Two of these, face to face, grip a 4 mm thick busbar tab in each of a plug's five poles and share up to 100 A, in a closed box at up to 35 °C room temperature. Each lies on one face of a 3 mm thick, 25 mm wide copper blade, under two 4 mm rivets set 12 mm apart; measured from the rivets toward the busway, the tab's end stands at 30 mm when plugged in (22 mm on the earth pole), a steel spring presses on the leaf's outside at 37 mm, and the insulating shroud, 27 x 17 mm inside, ends at 56 mm. The tab may arrive up to 1.5 mm off centre and must be led in without snagging, the leaf must stay behind the shroud's end, and 30,000 are made a year.

Each leaf conducts up to 50 A and finds the tab by itself. It is 1.5 mm copper, silvered for contact, and made in a progressive die because of the 30,000 a year. Copper relaxes when warm, so the steel spring supplies the lasting force and the leaf is sized for current. At the rivet holes it carries 50 A / ((25 - 2 x 4.1) x 1.5 mm) = 2.0 A/mm².

From the rivets it lies flat on the blade, bows out by 2 mm and returns to a contact line 41 mm down. That is 11 mm past the tab's end, or 19 mm on the earth pole. The bow keeps the leaf clear of the tab's end, so it touches along that line only.

The formed pair stands 3 mm apart there, so a 4 mm tab always spreads it. Beyond the line each leaf flares at 12°, which opens the mouth to 8 mm, or just over 7 mm once the springs press, and allows 1.5 mm of offset either way. The tips end at 53 mm, 3 mm inside the shroud.

The part in build123d (millimetres):

```python
"""Jaw leaf."""

from build123d import *

SHEET = 1.5
BLADE_W = 25
BLADE_T = 3
LEAF_T = 1.5
RIVET_PITCH = 12


def folded(path, t=SHEET, radius=None):
    """Section of a sheet that is folded along its middle line; the inside radius is t unless given."""
    with BuildSketch() as section:
        with BuildLine():
            FilletPolyline(*path, radius=(radius or t) + t / 2)
        trace(line_width=t)
    return section.sketch


def jaw_strip(path, t, radius):
    """A strip of the jaw, about its two rivets."""
    with BuildPart() as p:
        with BuildSketch(Plane.YZ):
            add(folded(path, t, radius))
        extrude(amount=BLADE_W / 2, both=True)
        with Locations(Plane.XZ), GridLocations(RIVET_PITCH, 0, 2, 1):
            Hole(4.1 / 2)
    return p.part


y = (BLADE_T + LEAF_T) / 2

result = jaw_strip([(y, 7), (y, -9), (y + 2, -16), (y, -41), (y + 2.5, -53)], LEAF_T, 2.5)
```
